Design the E-shaped part of a transformer core, 10,000 a year. It carries the flux through the coil and back on both sides. The coil works at 0.95 V per turn and 50 Hz; keep the peak below 1.4 T.

Measure from the centre of the underside.

- **Coil:** its former is pushed over the centre leg from above. The bore is 50.5 × 66.5 mm at its waist, where crush ribs on all four faces narrow it to 49.92 × 65.92 mm and wedge it on the leg. The height is 74.5 mm and the flanges are 98 mm wide.
- **Closing bar:** a straight stack, 150 × 25 mm and 66 mm deep, lies across the top of all three legs. It is joined to them from outside, at the two side faces.
- **Foot:** a flat steel deck below, whose side edges are at x ±70 mm. It is joined to the core along those edges.

The core runs near 100 °C, and is dipped in resin and painted after assembly.

The peak flux is 0.95/(4.44 × 50) = 4.28 mWb. A 50 × 66 mm centre leg, 96% steel, carries it at 1.35 T. Each outer leg and the yoke take half the flux, so 25 mm is enough for them.

I stamp 0.5 mm sheets of M400-50A, stack them and hold them by welding. Thin sheets keep eddy currents down.

The windows are 25 × 75 mm, leaving 0.5 mm over the former's height and 1 mm beside each flange. Two Es stamped tip to tip also yield two 150 × 25 mm closing bars from their windows, so little steel is lost.

The outer top corners have 0.8 mm chamfers, half of the groove for the closing weld. The bottom corners are rounded to 6 mm, which leaves room for a bead along the foot's edges. Two 8 mm holes lie in the outer lower corners, off the flux's short path.

The part in OpenSCAD (millimetres):

```openscad
// E stack.

$fn = 96;

CORE_W = 150;
STACK = 66;
TONGUE = CORE_W / 3;
YOKE = CORE_W / 6;
WINDOW_H = CORE_W / 2;
E_H = YOKE + WINDOW_H;
CORE_HOLE = 8;
CORE_HOLE_PITCH = CORE_W - YOKE;
E_CORNER = 6;
WELD_GROOVE = 0.8;  // drawn without its bead

eps = 0.01;

// Outline with rounded lower corners and chamfered upper corners
module blank() {
    hull() {
        for (side = [-1, 1])
            translate([side * (CORE_W / 2 - E_CORNER), E_CORNER])
                circle(r = E_CORNER);
        translate([-CORE_W / 2, E_CORNER])
            square([CORE_W, E_H - E_CORNER - WELD_GROOVE]);
        translate([-CORE_W / 2 + WELD_GROOVE, E_CORNER])
            square([CORE_W - 2 * WELD_GROOVE, E_H - E_CORNER]);
    }
}

module sheet() {
    difference() {
        blank();
        for (side = [-1, 1]) {
            translate([side * (TONGUE + YOKE) / 2 - YOKE / 2, YOKE])
                square([YOKE, WINDOW_H + eps]);
            translate([side * CORE_HOLE_PITCH / 2, YOKE / 2])
                circle(d = CORE_HOLE);
        }
    }
}

rotate([90, 0, 0])
    linear_extrude(height = STACK, center = true)
        sheet();
```
